- Second cheek of a small crank in a prosthetic hand. It carries the far end of the crank's pin on the shaft, so that the pin does not hang from one side. The shaft runs on through the arm and turns in the frame plate beyond.
- Shaft seat and pin seat: both 4.04 mm in diameter, 14 mm apart, each with a shoulder behind it. The arm must turn with both; the shaft's seat is knurled.
- Room: 2.4 mm between the shoulders and a fixed frame plate, past which the arm swings 72°.
- Load: a spring pulls on the pin between the cheeks with up to 181 N; 128 N of it reach this end.
- Greased, under a glove, slightly damp.
- Yearly need: 1,000.

128 N is little for steel, so the arm is shaped by its two press fits. I cut it from 2.28 mm S355, which leaves 0.12 mm running gap to the frame plate.

Both holes are reamed to 4.00 mm, so the 4.04 mm seats press in firmly. The eyes need enough metal to hold that squeeze. Round the shaft the radius is 4.7 mm, a wall of 2.7 mm, since this eye also passes torque. Round the pin it is 3.8 mm, a wall of 1.8 mm. Even there the pull gives only 128 / (2 × 1.8 × 2.28) = 16 MPa.

Straight tangents join the two eyes; a waist would save a fraction of a gram. A laser cuts this outline without a tool, which beats a press tool at a thousand a year. The arm is then tumbled and zinc plated.

The part in CadQuery (millimetres):

```python
"""Crank arm."""

import math
import cadquery as cq


def polar(centre, radius, angle):
    return centre[0] + radius * math.cos(math.radians(angle)), centre[1] + radius * math.sin(math.radians(angle))


CRANK_LOW = (14, 198)  # the pin, seen from the shaft: its distance, and its angle in the shut hand, which is not used here
LINK_T = 2.28
STUD_D = 4
EYE_R = 4.2

shaft, shaft_r = (0, 0), EYE_R + 0.5
pin, pin_r = (CRANK_LOW[0], 0), EYE_R - 0.4
tangent = math.degrees(math.acos((shaft_r - pin_r) / CRANK_LOW[0]))  # where the straight sides touch both ends

link = (
    cq.Workplane("XY")
    .moveTo(*polar(shaft, shaft_r, -tangent))
    .lineTo(*polar(pin, pin_r, -tangent))
    .threePointArc(polar(pin, pin_r, 0), polar(pin, pin_r, tangent))
    .lineTo(*polar(shaft, shaft_r, tangent))
    .threePointArc(polar(shaft, shaft_r, 180), polar(shaft, shaft_r, -tangent))
    .close()
    .pushPoints([shaft, pin])
    .circle(STUD_D / 2)
    .extrude(LINK_T)
)

result = link
```
